- The hinge of a walking robot's knee, which swings from -5.5 to 140.5°. Datum: the middle plane between the two thigh plates.
- Each thigh plate holds a flanged, lined plain bush with a 15.02 mm bore, from 14 to 23 mm off the datum.
- The shank's eye has a 15.00 mm bore and reaches from 5 mm inward to 12 mm outward. A 1.9 mm shim ring lies between it and the outer bush.
- A flat rod moves beside the eye, from 5.5 to 13.5 mm inward. At full bend its edge comes within 10 mm of the knee axis.
- That rod loads the shank with up to 20 kN, push or pull, 9.5 mm inward of the datum.
- Slow swinging, no regular greasing. 200 a year.

The rod pulls off centre, so the inner bush takes most of the load: 20 × (19 + 9.5) / 38 = 15 kN. At the edge of the eye, 14 mm from that bush's middle, a 15 mm pin bends at 15,000 × 14 / 331 = about 630 MPa. That calls for 42CrMo4 with a yield of 900. The pin is turned, hardened and ground, because its ends run in the lined bushes.

The middle is 15.04 mm and is pressed into the eye, so that all motion happens in the bushes. Both ends are 14.97 mm, which leaves 0.05 mm of play and lets the outer end pass through the eye freely.

An 18 mm collar fills the inner side. It seats on the eye, takes side thrust, 0.1 mm from the inner bush, and still clears the passing rod by 1 mm.

The corner between the collar and the 15.04 mm seat lies just where the pin bends at 630 MPa, one way and the other. If it were sharp, a crack could start there, and no grinding wheel leaves such a corner. So it has a radius of 0.5 mm. The collar's corner at the inner bush bends at 15,000 × 5.1 / 329 = about 230 MPa and has a radius of 0.3 mm, which fits inside the bush's 0.4 mm lead-in. The shank's designer is asked for a 0.6 mm chamfer on the inner rim of the eye's bore, so that the collar still seats, on a ring 0.9 mm wide.

Even with its radius, the corner at the seat sees about twice the plain stress. In a walk at the drive's rated torque the rod pulls with about 3 kN, which makes 630 × 3 / 20 × 2 = about 190 MPa, and the steel bears that without end. At 20 kN it is 630 × 2 = 1,260 MPa, above the yield of 900: the pin bears that load thousands of times, not millions. Even a plain 15 mm pin of this steel would not bear it for good. If the knee is to meet it more often, the lead engineer must choose between less torque near the ends of the swing, where the rod pulls hardest, and a thicker pin with a wider eye and bushes.

The part in CadQuery (millimetres):

```python
"""Knee pin."""

import cadquery as cq

LEAD_IN = 0.4
THIGH_WALL = 23
KNEE_PIN = 15
KNEE_THRUST = 13.9
TONGUE = 12
SEAT_RADIUS = 0.5  # the eye's rim needs a 0.6 chamfer to clear it
BUSH_RADIUS = 0.3  # inside the bush's lead-in

# corners (diameter, z)
KNEE_PIN_PROFILE = ((0, -THIGH_WALL), (KNEE_PIN - 0.03, -THIGH_WALL), (KNEE_PIN - 0.03, -KNEE_THRUST), (18, -KNEE_THRUST), (18, -5), (KNEE_PIN + 0.04, -5),
                    (KNEE_PIN + 0.04, TONGUE), (KNEE_PIN - 0.03, TONGUE + 1), (KNEE_PIN - 0.03, THIGH_WALL), (0, THIGH_WALL))

piece = (
    cq.Workplane("XZ")
    .polyline([(d / 2, z) for d, z in KNEE_PIN_PROFILE])
    .close()
    .revolve(360, (0, 0), (0, 1))
    .faces("<Z or >Z")
    .edges()
    .chamfer(LEAD_IN)
)

for z, radius in ((-5, SEAT_RADIUS), (-KNEE_THRUST, BUSH_RADIUS)):  # the corners at the collar's two faces
    corner = cq.selectors.BoxSelector((-8, -8, z - 0.1), (8, 8, z + 0.1), boundingbox=True)
    piece = piece.edges(corner).fillet(radius)

result = piece
```
